Design the side member of a sun lounger's folding back. One shape should serve left and right. Measure from the hinge axis, up the back.

- Hinge: an M6 bolt in a nylon bush with a 9.1 mm spigot. The bush leaves 21.6 mm for the rail's width.
- At 241 mm an M6 bolt, level with the hinge, carries a prop on the rail's inner face.
- Two 22 mm cross tubes join the inner face at 74 and 603 mm. They will be notched to your shape.
- A mesh cover is stretched between the two rails. Its edge is a loop around a 4 mm rod, 5 mm over the cloth. It must be replaceable, and it pulls inward along the whole length.
- Below the hinge, the seat's fixed end stands 32 mm from the axis. The rail, with a 3 mm end cap, must swing past it.
- The mesh should reach at least 650 mm up.

Load per rail: 205 N square to the back at 580 mm, held by the prop. Outdoor use, 40,000 a year.

The cover has to slide out yet not pull out sideways, so the rail carries a groove: a 7 mm pocket behind a 3 mm neck, which a 5 mm loop cannot pass. The neck's lips are rounded to spare the cloth. A groove along the whole length means an extrusion, and 40,000 rails a year pay for the die.

The section is 20 x 30 mm in 6063-T6, with 2 mm walls and 1.4 mm around the pocket. Below the pocket a closed chamber takes both bolts, 4 mm under the rail's middle, so they never touch the cover. The load bends the rail most at the prop: 205 N x 339 mm = 69 Nm, roughly 70 MPa against 170, well away from the cross tubes' welds.

The rail runs from 20 mm below the hinge to 680 mm above it. The hinge hole is 9.5 mm for the bush and the prop's is 6.6 mm for its bolt, both with room for powder coat. The upper end of the groove is countersunk to 9 mm, so that the cover feeds in without snagging.

The part in CadQuery (millimetres):

```python
"""Back rail."""

import cadquery as cq

TUBE_W = 22
RAIL_W, RAIL_H, RAIL_R = 20, 30, 9
RAIL_WALL, POCKET_WALL, POCKET_D, NECK, LIP_R, MOUTH_D = 2, 1.4, 7, 3, 0.5, 9  # chamber and sling groove
POCKET_Z = RAIL_H / 2 - POCKET_WALL - POCKET_D / 2
BOLT_Z = -4  # bolts cross the middle of the chamber, which keeps the prop's tips clear of the mesh
BACK_ENDS = (-20, 680)
PIVOT_AT = 241
BOLT_HOLE = 6.6
BUSH_HOLE = 9.5
BACK_HOLES = ((0, BUSH_HOLE), (PIVOT_AT, BOLT_HOLE))


def cross_hole(y, z, d):
    """A cutter along x."""
    return cq.Workplane("YZ").center(y, z).circle(d / 2).extrude(TUBE_W, both=True)


def rail_body(start, end):
    """A closed chamber for the bolts, and a pocket with a narrow neck for the sling."""
    chamber = (
        cq.Sketch()
        .rect(RAIL_W - 2 * RAIL_WALL, RAIL_H - 2 * RAIL_WALL)
        .vertices()
        .fillet(RAIL_R - RAIL_WALL)
        .reset()
        .push([(0, POCKET_Z)])
        .circle(POCKET_D / 2 + POCKET_WALL, mode="s")
        .reset()
        .clean()
        .vertices(">Y")
        .fillet(1)
        .reset()
    )
    section = (
        cq.Sketch()
        .rect(RAIL_W, RAIL_H)
        .vertices()
        .fillet(RAIL_R)
        .reset()
        .push([(0, POCKET_Z)])
        .circle(POCKET_D / 2, mode="s")
        .reset()
        .push([(0, POCKET_Z + RAIL_H / 2)])
        .rect(NECK, RAIL_H, mode="s")
        .reset()
        .clean()
        .vertices(cq.selectors.BoxSelector((-NECK, POCKET_Z, -1), (NECK, RAIL_H, 1)))
        .fillet(LIP_R)
        .reset()
    )
    plane = cq.Workplane("XZ", origin=(0, start, 0))
    body = plane.placeSketch(section).extrude(start - end)
    return body.cut(plane.placeSketch(chamber).extrude(start - end, combine=False))


ends = BACK_ENDS
holes = BACK_HOLES

# the sling is fed in at this countersunk mouth
mouth = cq.Solid.makeCone(
    MOUTH_D / 2, 0, MOUTH_D / 2, pnt=cq.Vector(0, ends[1], POCKET_Z), dir=cq.Vector(0, -1, 0)
)

rail = rail_body(*ends).cut(cq.Workplane(obj=mouth))
for y, d in holes:
    rail = rail.cut(cross_hole(y, BOLT_Z, d))

result = rail
```
